Design the large gear that turns a camera's pan spindle. Its pinion has 15 teeth of module 0.4 at a 20 degree pressure angle, shifted outward by 0.3 module, and is 5 mm wide. The pinion's axis is 30 mm from the spindle's.

The motor gives at most 0.1 Nm. The spindle needs 0.6 Nm to turn a badly balanced camera, in both directions and with little play.

The gear goes on a 17 mm spindle seat, knurled to stand 0.08 mm over its nominal size, and up against a 19 mm collar. It runs in a recess 56 mm across and 6.5 mm deep, closed and greased. Moves are slow and often repeated. We build 1,500 sliders a year, with one such gear each.

The centre distance sets the teeth: 2 x 30 / 0.4 - 15 = 135. That is a ratio of 9, so the motor's 0.1 Nm becomes 0.9 Nm before friction. The pinion's outward shift is matched by an equal inward one here, which keeps the distance at 30 mm. The tip circle is then 54.6 mm and clears the recess by 0.7 mm all round.

At 0.9 Nm the tooth force is 0.9 / 0.027 = 33 N. On a 4 mm face that bends a tooth this small with about 50 MPa, too near the limit of acetal for years of reversing. I use C45 steel, quenched and tempered, with hobbed teeth. Steel also holds on the knurl. The 17 mm bore is ground, so the teeth run true to the spindle.

The 4 mm face is narrower than the pinion's 5, so small height errors don't matter. The teeth are thinned by 0.05 mm; with the same on the pinion, the play is about 0.2 degrees.

The part in CadQuery (millimetres):

```python
"""Pan wheel."""

from math import acos, cos, pi, radians, sin, tan
import cadquery as cq

HUB_D = 17
MODULE = 0.4
SHIFT = 0.3
BACKLASH = 0.05
GEAR_W = 4
PAN_TEETH = 135
teeth = PAN_TEETH
shift = -SHIFT
width = GEAR_W

pitch = MODULE * teeth / 2
base, root, tip = pitch * cos(radians(20)), pitch - (1.25 - shift) * MODULE, pitch + (1 + shift) * MODULE
thickness = MODULE * (pi / 2 + 2 * shift * tan(radians(20))) - BACKLASH
involute = lambda r: tan(acos(base / r)) - acos(base / r)


def flank(r, side, turn):
    a = turn + side * (thickness / (2 * pitch) + involute(pitch) - involute(r))
    return r * cos(a), r * sin(a)


step = 2 * pi / teeth
middle = (root + tip) / 2

gear = cq.Workplane("XY").moveTo(*flank(root, -1, 0))
for i in range(teeth):
    turn = i * step
    gap = turn + step / 2
    gear = (
        gear.threePointArc(flank(middle, -1, turn), flank(tip, -1, turn))
        .lineTo(*flank(tip, 1, turn))
        .threePointArc(flank(middle, 1, turn), flank(root, 1, turn))
        .threePointArc((root * cos(gap), root * sin(gap)), flank(root, -1, turn + step))
    )

result = gear.close().moveTo(0, 0).circle(HUB_D / 2).extrude(width)
```
